- Closes the rear of a crawler's open-topped sheet tray and keeps its battery upright.
- Datum: the tray's middle, at the floor's upper face.
- The tray's side walls turn in behind the panel and leave a gap from 60 mm left to 60 mm right. These returns have 3.4 mm holes 66 mm either side, at heights of 16 and 76 mm.
- Free width inside: 81 mm to each side. The tray's rim is 91 mm up. Tabs bent in from the side walls, 93 to 95 mm up, leave only 72 mm to each side where the panel goes in.
- Battery: 62 mm wide, 16 mm deep, 0.245 kg, standing on the floor against the panel. Two straps hold it, 12 mm wide, centred 14 and 76 mm up, with M3 screws 44.5 mm either side.
- The panel goes in from above with battery straps fitted, and is then fixed from behind.
- The tray tilts from 9° nose down to 30° nose up.
- 20 a year.

The floor carries the battery's weight, so the panel only keeps it upright: 0.245 × 9.81 = 2.4 N even if the tray stood on end. A flat 2 mm plate of 5052 is ample and needs no fold.

It is 143 mm wide, which overlaps each return by 11.5 mm and stays clear of the tray's corner bends. It passes between the tabs above the rim with 0.5 mm to spare on each side, so it can't be made wider. Its lower edge is 0.4 mm above the floor, so it seats on the returns and not on the floor, and its top is level with the rim.

Four clinch nuts on the inner face line up with the holes in the returns. The screws then go in from behind, and nobody has to hold a nut beside the battery. The holes for these nuts are drawn at 4.3 mm: they must measure 4.25 to 4.33 mm after anodising, when the nuts are pressed in, and 4.2 mm, the size of the nut's shank, would be 0.05 mm too tight. The strap holes are plain 3.4 mm, as those screws get their nuts before the panel goes in. A 40 x 48 mm window lies between the two straps. The plate is laser-cut, tumbled and anodised black.

CAD program (OpenSCAD, mm):

```openscad
// Rear panel: x runs to the left, y up and z ahead from its rear face. The origin is 28 mm above the tray floor's upper face.

$fn = 96;

eps = 0.01;
SIDES = [-1, 1];  // right, left
CLEAR_3 = 3.4;
CUT_PLAY = 0.4;  // between the panel's lower edge and the floor
CLINCH_D = 4.3;  // the hole for an M3 self-clinching nut: 4.25 to 4.33 after anodising
SHEET = 2;
TRAY_BOTTOM = -30;
TRAY_RIM = 63;
FLOOR = TRAY_BOTTOM + SHEET;
PANEL_SIDE = 71.5;
PANEL_SCREW_Y = 66;
PANEL_SCREW_Z = [-12, 48];
PANEL_WINDOW = [-20, 20, -6, 42];  // behind the battery, between its straps
BATTERY_SIZE = [16, 62, 124];  // stands at the rear panel, 33 proud of the rim, and lifts out once the lid is off, at any pitch
STRAP_PLAY = 0.5;
STRAP_Z = [-14, 48];
STRAP_SIDE = BATTERY_SIZE[1] / 2 + STRAP_PLAY;
STRAP_SCREW_Y = STRAP_SIDE + 13;

module box_outline(x0, x1, y0, y1, radius) {
    offset(r = radius)
        translate([x0 + radius, y0 + radius])
            square([x1 - x0 - 2 * radius, y1 - y0 - 2 * radius]);
}

module drill(points, d) {
    for (p = points)
        translate([p[0], p[1], -eps])
            cylinder(d = d, h = SHEET + 2 * eps);
}

STRAP_SCREWS = [for (z = STRAP_Z, side = SIDES) [side * STRAP_SCREW_Y, z]];
PANEL_SCREWS = [for (side = SIDES, z = PANEL_SCREW_Z) [side * PANEL_SCREW_Y, z]];

difference() {
    linear_extrude(SHEET)
        box_outline(-PANEL_SIDE, PANEL_SIDE, FLOOR + CUT_PLAY, TRAY_RIM, 2);
    translate([0, 0, -eps])
        linear_extrude(SHEET + 2 * eps)
            box_outline(PANEL_WINDOW[0], PANEL_WINDOW[1], PANEL_WINDOW[2], PANEL_WINDOW[3], 8);
    drill(PANEL_SCREWS, CLINCH_D);
    drill(STRAP_SCREWS, CLEAR_3);
}
```
